When a drum cupboard stands open, the top and bottom edges of its curved plywood door can be seen, and they are to be gloss black like the rest. This part covers one such edge: an arc of 134 degrees between radii of 121.9 and 136.9 mm about the axis of the door's curve, flat and square to it. The finished door passes fixed surfaces above and below with a gap of 1.5 mm; the plywood will be cut shorter to suit whatever is added. No load acts on it beyond wiping and the odd knock. With two to a door, the shop needs 120 a year.

Bare plywood edges drink lacquer unevenly, and the plies show through as stripes. A skin of maple veneer, 0.6 mm thick, gives the lacquer one even surface and costs the door only 1.2 mm of its height.

A straight strip won't do. It would have to bend edgewise to a radius of about 129 mm and would buckle. So the piece is cut flat as an arc, 15 mm wide, and needs no bending at all. It is laser-cut oversize, glued on, then trimmed flush with the door's two curved faces, which settles its final radii better than careful placing would.

The part in OpenSCAD (millimetres):

```openscad
// Curved edging.

$fn = 360;

VENEER = 0.6;
DRUM_D = 275;
PLIES = 10; // cross-laid and glued over a form, under the veneer
PLY_T = 1.5;
WALL = PLIES * PLY_T;
DRUM_R = DRUM_D / 2;
PLY_R = DRUM_R - VENEER;
BORE_R = PLY_R - WALL;
DOOR_SPAN = 150; // degrees, from the closing seam to the hinge seam
LIP_ANGLE = 8; // solid wood between a seam and the plywood

function polar(radius, angle) = radius * [cos(angle), sin(angle)];

function arc(radius, start, end) =
    let (steps = ceil(abs(end - start) * $fn / 360))
    [for (i = [0:steps]) polar(radius, start + (end - start) * i / steps)];

module sector(inner, outer, start, end) {
    polygon(concat(arc(outer, start, end), arc(inner, end, start)));
}

module door_section(inner = BORE_R, outer = PLY_R) {
    sector(inner, outer, LIP_ANGLE - DOOR_SPAN, -LIP_ANGLE);
}

linear_extrude(height = VENEER, center = true)
    door_section();
```
